The two ABS half-shells of a drone's pod meet edge to edge along the keel. Their walls are only 1.05 mm thick, so the front of that seam needs backing from inside. Measure x aft from the nose and z up from the ground. The outside of the keel lies at z 174, 165, 159 and 156 at x 84, 148, 228 and 308, and rises 2° to each side at the centre line.

An air inlet's opening ends at x 69.2, and a frame stands at x 322. Another frame, at x 110 to 113, has a notch 18.3 wide that leaves 1.0 of height over a 0.2 bond line. Someone may lift the whole aircraft by this seam: 103 N. Surfaces see -20 to 70 °C. We build 200 a year.

The seam needs glue area, since the shells' own edges give only 1.05 mm. The strip runs from x 72 to 321.5 and laps 9 mm on each shell. That is 2,245 mm² a side. A hand under the keel pushes up, so it bends the seam: the shells' edges press together, and the strip is pulled. Take 80 mm of seam over the hand, and the belly as a flat plate held at two lines 100 apart, with the load spread between them: 103 x 100 / 8 = 1,290 N mm. The strip's middle lies 1.18 from the wall's, so its pull is 1,100 N. That is 15 MPa in the strip, where PA12 bears about 45, and 1.5 MPa in the 720 mm² of glue on each side. A toughened acrylic glue bears about 5 on roughened PA12, so the lap holds.

The shells beside it don't. At the strip's edge, 9 from the centre line, the bending is still 1,250 N mm. That puts 85 MPa in the bare 1.05 wall, where ABS bears about 40. So as drawn, the belly can't take the lift midway between the frames. The strip must be 90 wide from x 114 to 321.5, and stay 18 wide ahead of that, through the notch. Wall and strip then bend as one, 2.15 thick, at 21 MPa, and the bare wall beyond is left with 245 N mm, or 17 MPa.

It is 0.9 thick, which passes under the notched frame with 0.1 to spare, and 18 wide in the 18.3 notch. Its outer face lies 1.25 inside the pod's surface: the 1.05 wall and 0.2 of glue. It follows the belly's curve along and across, so the bond line stays even.

A formed strip would need a tool for that double curve. Sintered PA12 takes it directly, and expands much as plastic shells do. The ends stop 2.8 short of the inlet's opening and 0.5 short of the rear frame, so the strip can be laid in after the frames stand.

CAD program (build123d, mm):

```python
"""Front keel strip."""

import math
from bisect import bisect
from functools import cache
from build123d import *

WALL = 1.05
LINER = WALL + 0.2  # from the outside of a shell to the frames bonded in it
STRIP = 0.9  # seam strips, which both halves of a shell are lapped on
POD_ROWS = (
    (0, 2, 204, 208, 206, 0.55, 0.55),
    (3, 8, 200, 213, 206, 0.55, 0.56),
    (10, 17, 195, 221, 206, 0.55, 0.58),
    (28, 30, 187, 238, 207, 0.56, 0.62),
    (48, 40, 182, 252, 208, 0.57, 0.66),
    (84, 52, 174, 272, 209, 0.58, 0.72),
    (148, 64, 165, 297, 212, 0.6, 0.8),
    (228, 72, 159, 317, 224, 0.62, 0.85),
    (308, 75, 156, 331, 242, 0.64, 0.88),
    (388, 75, 155, 335, 256, 0.66, 0.9),
    (468, 75, 158, 333, 261, 0.66, 0.9),
    (548, 74, 163, 327, 262, 0.66, 0.9),
    (648, 70, 170, 319, 261, 0.66, 0.88),
    (748, 63, 177, 309, 259, 0.64, 0.86),
    (848, 53, 186, 299, 255, 0.62, 0.8),
    (948, 42, 200, 289, 251, 0.6, 0.7),
    (1048, 31, 216, 279, 247, 0.56, 0.56),
)
POD = (POD_ROWS, 4, 2)  # rows, the sides' lean from the crease, the keel's vee
KEEL_STRIPS = ((72, 321.5), (496, 850))
KEEL_LAP = 9


def between(rows, x):
    """The row at x, on curves that pass through the given rows and never overshoot them."""
    k = min(max(bisect([row[0] for row in rows], x) - 1, 0), len(rows) - 2)
    step = rows[k + 1][0] - rows[k][0]
    t = (x - rows[k][0]) / step

    def slope(i, column):
        p, q = ((rows[j + 1][column] - rows[j][column]) / (rows[j + 1][0] - rows[j][0]) for j in (max(i - 1, 0), min(i, len(rows) - 2)))
        return 2 * p * q / (p + q) if p * q > 0 else 0

    return [(1 + 2 * t) * (1 - t) ** 2 * a + t * (1 - t) ** 2 * step * slope(k, c) + t * t * (3 - 2 * t) * b + t * t * (t - 1) * step * slope(k + 1, c) for c, (a, b) in enumerate(zip(rows[k], rows[k + 1]))]


def quarter(body, x, way, inset=0):
    """Control points (y, z) of a body's section at x, from its widest line up (way 1) or down, inset from the outside."""
    rows, lean, keel = body
    row, ahead = between(rows, x), between(rows, x + 0.01)
    half, bottom, top = (row[c] + sign * inset * math.hypot(1, (ahead[c] - row[c]) / 0.01) for c, sign in ((1, -1), (2, 1), (3, -1)))
    mid, end, full, vee = (row[4], top, row[5], 0) if way > 0 else (row[4], bottom, row[6], keel)
    rise = full * (end - mid)
    return [(half, mid), (half - abs(rise) * math.tan(math.radians(lean)), mid + rise), (full * half, end + full * half * math.tan(math.radians(vee))), (0, end)]


def ring(body, x, inset=0):
    """A body's whole section at x, flat."""
    curves = [[(side * y, z) for y, z in quarter(body, x, way, inset)][:: side * way] for side, way in ((1, 1), (-1, 1), (-1, -1), (1, -1))]
    return Wire([Edge.make_bezier(*points) for points in curves])


def seam_strip(solid, within):
    """Lies inside a seam, and laps on both shells. solid(inset) is the body that they make."""
    with BuildPart() as strip:
        add(solid(LINER))
        add(within, mode=Mode.INTERSECT)
        add(solid(LINER + STRIP), mode=Mode.SUBTRACT)
    return strip.part


@cache
def hull(body, inset=0, count=34, crowd=1.7):
    """The solid of a pod or boom, or the room inside it. The sections crowd toward the nose."""
    first, last = body[0][0][0], body[0][-1][0]
    stations = [first + inset, *(first + (last - first) * (k / count) ** crowd for k in range(1, count + 1))]
    return Solid.make_loft([Plane.YZ.offset(x) * ring(body, x, inset) for x in stations])


def block(xs, ys, zs):
    """A box between pairs of coordinates."""
    return Solid.make_box(*(abs(b - a) for a, b in (xs, ys, zs)), Plane((min(xs), min(ys), min(zs))))


xs = KEEL_STRIPS[0]
lap = KEEL_LAP
way = -1

crease = between(POD_ROWS, xs[0])[4]

result = seam_strip(lambda inset: hull(POD, inset), block(xs, (-lap, lap), (crease, crease + way * 150)))
```
